- Removable panel that closes the larger rear bay of a pumping station and carries its air and power inlets.
- Opening: 965 wide, 700 high. x and z run from its lower left corner, seen from inside.
- M6 screws hold it to the sill below and the rail above, at x = 210 and 760, 18 in from the outer face. Nuts in the rail stand 1.5 down. Leave 3 more in height for shims, as the welded frame scatters.
- Strips on both side posts lie 10 in from the outer face.
- Three inlets with M22 threads: x = 550, 600, 650, z = 100.
- Air units inside, on M5 pairs 44 apart: regulator centred at (894, 280), distributor (900, 410), reservoir (450, 230). Together about 20 N.
- Two of the inlets carry 400 V; an M5 earth stud sits at (500, 60).
- 40 a year.

A flat sheet this size would flap, and it has to be screwed from its edges. I fold a pan from 1.2 DC01 steel, laser cut with all its holes, so no tooling is needed.

It is 961 wide, with 2 of gap each side. Its height is 700 less 1.5 for the nut heads and 3 for shims: 695.5. It slides in with that room above it, and slotted shims then fill the top.

The upper and lower lips are 27 deep. With the 6.6 screw holes 18 in, 5.7 of metal remains beyond them. The side lips stiffen the edges but are only 9 deep, so they stop 1 short of the strips on the posts.

The inlets get 22.3 holes, the air units and the earth stud 5.5. The panel is powder coated, which would insulate it from the frame. With mains on it, the earth point is masked and has its own wire.

CAD program (build123d, mm):

```python
"""Wide rear panel. Its origin is the middle of its outer face; x runs as in the brief, y up and z inward.

The positions below count from the frame's left end and the floor, where the opening's lower left corner is (40, 160).
"""

from build123d import *

X, Y, Z = Vector(1, 0, 0), Vector(0, 1, 0), Vector(0, 0, 1)
UP = (Align.CENTER, Align.CENTER, Align.MIN)
BOTH = (-1, 1)
WIDTH = 1500
SILL_Z = 100
POST_H = 700
TUBE = 40
SILL_H = 60
DECK_Z = SILL_Z + SILL_H
REAR_POST_X = 1005
PANEL_T, PANEL_LIP, PANEL_SIDE_LIP, PANEL_GAP, PANEL_SCREW_IN = 1.2, 27, 9, 2, 18
RIVETS = {4: (6, 9, 1, 8.5, 4.5), 6: (9, 13, 1.5, 12, 6.5)}  # rivet nuts: hole, head, its height, length as set, thread
RIVET_HEAD = RIVETS[6][2]
PANEL_PLAY = 3
PANEL_H = POST_H - RIVET_HEAD - PANEL_PLAY
REAR_SCREWS = (250, 800, 1130, 1290)
REAR_BAYS = ((TUBE, REAR_POST_X), (REAR_POST_X + TUBE, WIDTH - TUBE))
INLET_XS, INLET_Z = (590, 640, 690), 260  # mains, backing pump, air
PANEL_EARTH = (540, 220)
REGULATOR_AT = (934, 440)
AIR_BLOCK_AT = (940, 570)
AIR_SCREW = 22
RESERVOIR_AT = (490, 390)


def at(point, z=Z, x=None):
    """A place whose z axis, and x axis if given, point the ways named."""
    return Location(Plane(origin=point, z_dir=z, x_dir=x))


def rod(points, way, d, length, mode=Mode.ADD):
    with Locations(*[at(p, way) for p in points]):
        Cylinder(d / 2, length, align=UP, mode=mode)


def drill(points, way, d, depth):
    rod(points, way, d, depth, Mode.SUBTRACT)


def block(xs, ys, zs, mode=Mode.ADD):
    with Locations((xs[0], ys[0], zs[0])):
        Box(xs[1] - xs[0], ys[1] - ys[0], zs[1] - zs[0], align=Align.MIN, mode=mode)


def pan(wide, deep, t, lips):
    """Sheet on z = 0 with lips bent up at -y, +x, +y and -x (0: none); the inside radius is one thickness."""
    front, right, rear, left = (2 * t * bool(h) for h in lips)
    xs, ys = (left - wide / 2, wide / 2 - right), (front - deep / 2, deep / 2 - rear)
    roots = [(sum(xs) / 2, ys[0], 0), (xs[1], sum(ys) / 2, 0), (sum(xs) / 2, ys[1], 0), (xs[0], sum(ys) / 2, 0)]
    with BuildPart() as piece:
        block(xs, ys, (0, t))
        for h, root, out, run in zip(lips, roots, (-Y, X, Y, -X), (xs, ys, xs, ys)):
            if h:
                with BuildSketch(Plane(origin=root, x_dir=out, z_dir=out.cross(Z))):
                    with BuildLine():
                        CenterArc((0, 2 * t), 2 * t, -90, 90)
                        Polyline((2 * t, 2 * t), (2 * t, h), (t, h), (t, 2 * t))
                        CenterArc((0, 2 * t), t, -90, 90)
                        Line((0, t), (0, 0))
                    make_face()
                extrude(amount=(run[1] - run[0]) / 2, both=True)
    return piece.part


def side_panel(bay, screws, holes=()):
    middle, mid_z = sum(bay) / 2, DECK_Z + PANEL_H / 2
    with BuildPart() as panel:
        add(pan(bay[1] - bay[0] - 2 * PANEL_GAP, PANEL_H, PANEL_T, [PANEL_LIP, PANEL_SIDE_LIP] * 2))
        drill([(x - middle, -PANEL_H / 2, PANEL_SCREW_IN) for x in screws], Y, 6.6, PANEL_H)
        for x, z, d in holes:
            drill([(x - middle, z - mid_z, 0)], Z, d, PANEL_T)
    return panel.part


mounts = [(x + s * AIR_SCREW, z, 5.5) for x, z in (REGULATOR_AT, AIR_BLOCK_AT, RESERVOIR_AT) for s in BOTH]

result = side_panel(REAR_BAYS[0], REAR_SCREWS[:2], [(x, INLET_Z, 22.3) for x in INLET_XS] + mounts + [(*PANEL_EARTH, 5.5)])
```
